In an electric cylinder, this plate ties a screw's bearing block and a parallel motor to the belt housing beneath. 300 a year.

Datum: screw axis, upper face; X toward the motor.

- Bearing block: 75 mm square, four M8 screws from below on a 56.5 mm square. Its bearing retainer, Ø45.94, stands 4 mm below the upper face on a 0.5 mm shim and pushes down with up to 12 kN. A Ø24 locknut turns inside it.
- Motor: axis at X 95, pilot Ø95 x 3, four M8 on Ø115 at 45° to X. It slides 1.5 mm each way to tension the belt. Its pulley hub is Ø32.
- Belt housing: X −43.5 to 148.5, 104 mm wide. M5 screws from above at X −35.5 and 39.5, Y ±45; from below at X 121, Y ±45.5. Ø5 dowels at X 0, Y ±45, standing 6 mm up.
- An M4 cable saddle at X 23, on either side (Y ±45).

One flat piece must hold both axes parallel, so I mill it from 6061 plate, with the retainer's seat and the motor's pilot seat cut from above in one setting. The outline follows the belt housing.

The retainer sits in a Ø46 pocket 4.5 mm deep, with a Ø29 hole for the locknut. In a 12 mm plate that leaves a 7.5 mm floor. The four M8 screws take the push back up: 6 kN × 15.5 mm = 93 N m across about 1,140 mm³, or roughly 80 MPa, well under the alloy's yield.

For belt tension, the pilot seat, the Ø56 opening and the four motor holes are all slots with 3 mm between centres. The pilot seat is 0.2 mm wide of the pilot, so the motor slides straight.

The front M5 heads are sunk below the upper face. The rear pair is tapped instead, because the motor covers that spot from above. Saddle threads on both sides let one plate serve every leg.

The part in CadQuery (millimetres):

```python
"""Motor plate. Carries bearing block and motor; the motor slides in slots to tension the belt.
The screw axis is X 0, Y 0; the upper face lies at Z 108, the lower at Z 96."""

import math
import cadquery as cq

PITCH = {3: 0.5, 4: 0.7, 5: 0.8, 6: 1, 8: 1.25, 10: 1.5}
CORE = {3: 2.5, 4: 3.3, 5: 4.2, 6: 5, 8: 6.8, 10: 8.5}
CLEAR = {3: 3.4, 4: 4.5, 5: 5.5, 6: 6.6, 8: 9, 10: 11}
SINK = {4: (8, 4.4), 5: (9.5, 5.5), 8: (14, 8.5)}  # counterbore and its depth
POINT = 0.3  # a drill's point, by its diameter
LEAD_IN = 0.5
DOWEL_IN = 6
DOWEL_SLIP = 0.03
SADDLE_TAP = 7
PLATE_Z = 96
BLOCK_Z = 108
BOX_OUT, BOX_IN, BOX_W, CORNER = 43.5, 148.5, 104, 3
LID_HOLES = [(x, y) for x in (-35.5, 39.5) for y in (-45, 45)]
TAIL_HOLES = [(121, y) for y in (-45.5, 45.5)]
BOX_DOWELS = [(0, y) for y in (-45, 45)]
BOX_DOWEL_D = 5
CENTRES, TAKE_UP = 95, 1.5  # belt centres, and the motor's slide each way
PULLEY_HOLE = 56
TIE = 56.5
TIE_HOLES = [(x, y) for x in (-TIE / 2, TIE / 2) for y in (-TIE / 2, TIE / 2)]
THRUST_LIP = 29
RETAINER_D = 46
RETAINER_T = 4
SHIM = (45, 35, 0.5)  # DIN 988, picked so that the retainer pinches the outer rings by 0.05
MOTOR_PILOT = 95
MOTOR_PCD = 115
PILOT_SEAT = (MOTOR_PILOT + 0.2, 3.5)  # wide, deep
MOTOR_BOLT = MOTOR_PCD / 2 / math.sqrt(2)
MOTOR_HOLES = [(x, y) for x in (-MOTOR_BOLT, MOTOR_BOLT) for y in (-MOTOR_BOLT, MOTOR_BOLT)]
MOTOR_BOLTS = [(CENTRES + x, y) for x, y in MOTOR_HOLES]
LEG_SADDLE_AT = (23, 45)  # and its mirror image at Y -45


def drill(points, z, along, d, depth, point=False, mouth=0.0):
    """Holes from points on a face; point: they end in the drill's cone; mouth: their lead-in."""
    r = d / 2
    rim = [(r + mouth, 0), (r, along * mouth)] if mouth else [(r, 0)]
    tip = along * (depth + POINT * d * point)
    room = (
        cq.Workplane("XZ")
        .polyline([(0, 0), *rim, (r, along * depth), (0, tip)])
        .close()
        .revolve(360, (0, 0, 0), (0, 1, 0))
        .val()
    )
    return (
        cq.Workplane("XY", origin=(0, 0, z))
        .pushPoints(points)
        .eachpoint(lambda loc: room.moved(loc), True)
    )


UP, DOWN = 1, -1
SIDES = (1, -1)
BOX_L, BOX_X = BOX_OUT + BOX_IN, (BOX_IN - BOX_OUT) / 2
DOWEL_BLIND = DOWEL_IN + 0.5
LEG_SADDLES = [(LEG_SADDLE_AT[0], s * LEG_SADDLE_AT[1]) for s in SIDES]

thick = BLOCK_Z - PLATE_Z
plate = (
    cq.Workplane("XY", origin=(BOX_X, 0, PLATE_Z))
    .box(BOX_L, BOX_W, thick, centered=(True, True, False))
    .edges("|Z")
    .chamfer(CORNER)
)
plate = plate.cut(
    drill([(0, 0)], BLOCK_Z, DOWN, RETAINER_D, RETAINER_T + SHIM[2], mouth=LEAD_IN)
)

plate = (
    plate.copyWorkplane(cq.Workplane("XY", origin=(0, 0, BLOCK_Z)))
    .pushPoints([(0, 0)])
    .hole(THRUST_LIP)
    .pushPoints([(CENTRES, 0)])
    .slot2D(2 * TAKE_UP + PILOT_SEAT[0], PILOT_SEAT[0])
    .cutBlind(-PILOT_SEAT[1])
    .pushPoints([(CENTRES, 0)])
    .slot2D(2 * TAKE_UP + PULLEY_HOLE, PULLEY_HOLE)
    .cutBlind(-thick)
    .pushPoints(MOTOR_BOLTS)
    .slot2D(2 * TAKE_UP + CLEAR[8], CLEAR[8])
    .cutBlind(-thick)
    .pushPoints(TIE_HOLES)
    .hole(CLEAR[8])
    .pushPoints(LID_HOLES)
    .cboreHole(CLEAR[5], *SINK[5])
    .pushPoints(TAIL_HOLES)
    .hole(5)  # M5
)

# tapped holes, drilled three pitches deeper than their thread
plate = plate.cut(
    drill(LEG_SADDLES, BLOCK_Z, DOWN, CORE[4], SADDLE_TAP + 3 * PITCH[4], point=True)
).cut(drill(LEG_SADDLES, BLOCK_Z, DOWN, 4, SADDLE_TAP))

plate = plate.cut(
    drill(
        BOX_DOWELS,
        PLATE_Z,
        UP,
        BOX_DOWEL_D + DOWEL_SLIP,
        DOWEL_BLIND + 0.5,
        point=True,
        mouth=LEAD_IN,
    )
)

result = plate
```
